- Job: the floor of a lathe's right pedestal. It passes the weight into two levelling feet.
- Datum: x from the pedestal's left outside face, y from the bed's centreline.
- It stands inside 4 mm walls: clear space x = 4 to 291, y = -196 to 191, with bends of 4 mm inside radius.
- Levelling feet: M12 studs at (147.5, -150) and (147.5, 145), with 60 mm pads below and lock nuts above.
- Each foot needs an M12 floor anchor beside it. Both are reached from above through shelf openings that run from 28 mm left to 73 mm right of the foot, and 28 mm to front and back.
- Load: up to 2 kN on each foot.
- Wet floor, coolant drips.
- Yearly need: 300.

Two point loads have to spread into thin walls. A 10 mm S235 plate does that and holds the feet's threads directly; it is laser-cut, tapped M12 and powder coated with the pedestal.

The plate is 287 × 387 mm and fills the space between the walls. Its 6 mm corners clear the 4 mm bends. A 155 × 215 mm window leaves a strip 86 mm deep at front and back for the feet.

As a simple beam between the side walls, ignoring the help of the front weld, a strip sees 2,000 × 287 / 4 = 143,500 N mm. At the foot's hole 74 mm of width is left, so the stress is 143,500 / (74 × 10² / 6) = 116 MPa, half the yield.

The 14 mm anchor holes stand 45 mm to the right of the feet. There they clear the pads by 8 mm and stay inside the shelf openings.

The model, in FreeCAD:

```python
"""Right pedestal base."""

import FreeCAD as App
import Part
from FreeCAD import Vector

RIGHT_W = 295
PED_FRONT = -200
PED_BACK = 195
PED_T = 4
BASE_T = 10
RIGHT_FEET = [(RIGHT_W / 2, -150), (RIGHT_W / 2, 145)]
ANCHOR_D, ANCHOR_STEP = 14, 45  # a hole for an M12 floor anchor beside each foot


def rect(u0, u1, v0, v1, r):
    """A block as thick as the base, with its upright edges rounded."""
    block = Part.makeBox(u1 - u0, v1 - v0, BASE_T, Vector(u0, v0, 0))
    upright = [e for e in block.Edges if e.BoundBox.ZLength > BASE_T / 2]
    return block.makeFillet(r, upright)


def holes(d, points):
    return [Part.makeCylinder(d / 2, BASE_T, Vector(u, v, 0)) for u, v in points]


def pedestal_base(width, feet):
    base = rect(PED_T, width - PED_T, PED_FRONT + PED_T, PED_BACK - PED_T, 6)
    window = rect(80, width - 60, -110, 105, 20)
    anchors = [(u + ANCHOR_STEP, v) for u, v in feet]
    return base.cut([window] + holes(12, feet) + holes(ANCHOR_D, anchors))


result = pedestal_base(RIGHT_W, RIGHT_FEET)
Part.show(result)
```
